A guard door's safety switch sits below the housing, out of the grit, and its flat tongue has to travel with the door. From the middle of the switch's head, the door's outer face is 51 mm outward, and the lower edge of its 2 mm sheet is 70.5 mm up. The housing's lip ends 3 mm lower, flush with the door. The tongue is 16 mm high and 3 mm thick, stands on edge, and is held by two M4 screws 27.5 and 39.5 mm outward. It enters a mouth only 19 mm high. Pulling it out is taken as 30 N. 400 doors a year get one of these.

The bracket has to reach down past the lip and then turn in under the floor. A 3 mm sheet of S235, cut and bent once, does both. The upright is 30 mm wide and is welded flat on the door's outside, which it overlaps by about 30 mm. Because door and lip are flush, the same strip rests on the lip and stops the door's lower edge from being pushed in.

Under 30 N the upright bends with 30 x 70.5 / 45 = 47 MPa and gives about 0.25 mm, so the tongue hardly lags behind the door. The mouth leaves the tongue only 1.5 mm above and below. I therefore make the screw holes upright slots with 3 mm of travel, and the tongue is set with the door hanging.

The model, in build123d:

```python
"""Tongue bracket."""

from math import acos, atan2, degrees, sin, tan
from build123d import *

CUT = Mode.SUBTRACT
CLEAR = {4: 4.5, 5: 5.5, 6: 6.6, 8: 9, 10: 11, 12: 13.5}
HALF = 80
SWITCH_X = 29
TONGUE_T = 3
TONGUE_HOLES = [(27.5, 0), (39.5, 0)]
TONGUE_BRACKET_T, TONGUE_BRACKET_Y, TONGUE_BRACKET_TOP = 3, (14, 44), 100
TONGUE_TAB_X, TONGUE_TAB_H, TONGUE_SETTING = 21, 20, 3  # the tongue is set in slots, with the door hanging


def about(width):
    return -width / 2, width / 2


def side(x=0):
    """The plane at x that is drawn in (y, z) and extrudes to the right."""
    return Plane.YZ.offset(x)


def front(y=0):
    """The plane at y that is drawn in (x, z) and extrudes forward."""
    return Plane.XZ.offset(-y)


def outline(*corners):
    """A face through corners (u, v) or (u, v, radius)."""
    points, ends, edges = [Vector(c[0], c[1]) for c in corners], [], []
    for k, corner in enumerate(corners):
        here, radius = points[k], corner[2] if len(corner) > 2 else 0
        back, on = (points[k - 1] - here).normalized(), (points[(k + 1) % len(points)] - here).normalized()
        half = acos(max(-1, back.dot(on))) / 2
        ends.append((here + back * radius / tan(half), here + on * radius / tan(half)))
        if radius:
            edges.append(Edge.make_three_point_arc(ends[k][0], here + (back + on).normalized() * radius * (1 / sin(half) - 1), ends[k][1]))
    edges += [Edge.make_line(a[1], b[0]) for a, b in zip(ends, ends[1:] + ends[:1]) if (a[1] - b[0]).length > 1e-6]
    face = Face(Wire.combine(edges)[0])
    return face if face.normal_at().Z > 0 else -face


def folded(t, *corners, r=None):
    """The section of a sheet that lies to the right of a line through corners; its bends have the inner radii r, or else t, or t + 2 in plate."""
    r = r or [t if t < 6 else t + 2] * (len(corners) - 2)
    points, near, far = [Vector(*c) for c in corners], [], []
    ways = [(b - a).normalized() for a, b in zip(points, points[1:])]
    for here, inner, a, b in zip(points, [0, *r, 0], ways[:1] + ways, ways + ways[-1:]):
        across = here + Vector(a.Y + b.Y, -a.X - b.X) * t / (1 + a.dot(b))
        turn = a.cross(b).Z
        radii = (0, 0) if abs(turn) < 1e-9 else (inner, inner + t) if turn > 0 else (inner + t, inner)
        near.append((here.X, here.Y, radii[0]))
        far.append((across.X, across.Y, radii[1]))
    return outline(*near, *far[::-1])


def prism(face, plane, length, mode=Mode.ADD):
    extrude(plane * face, amount=length, dir=plane.z_dir, mode=mode)


def rectangle(u, v, radius=0):
    return outline((u[0], v[0], radius), (u[1], v[0], radius), (u[1], v[1], radius), (u[0], v[1], radius))


def slot(a, b, width):
    """A round-ended face between two centres."""
    along = Vector(*b) - Vector(*a)
    shape = rectangle((-width / 2, along.length + width / 2), about(width), width / 2)
    return Pos(*a) * Rot(0, 0, degrees(atan2(along.Y, along.X))) * shape


t, face, (near, far) = TONGUE_BRACKET_T, HALF - SWITCH_X, TONGUE_BRACKET_Y
with BuildPart() as bracket:  # it also stops the door's lower edge against the lip
    prism(folded(t, (face + t, far), (face + t, TONGUE_T / 2), (TONGUE_TAB_X, TONGUE_T / 2)), Plane.XY.offset(-TONGUE_TAB_H / 2), TONGUE_TAB_H)
    prism(outline((near, 0), (far, 0), (far, TONGUE_BRACKET_TOP, 4), (near, TONGUE_BRACKET_TOP, 4)), side(face), t)
    for x, _ in TONGUE_HOLES:
        prism(slot(*[(x, z) for z in about(TONGUE_SETTING)], CLEAR[4]), front(TONGUE_T / 2), -t, CUT)

result = bracket.part
```
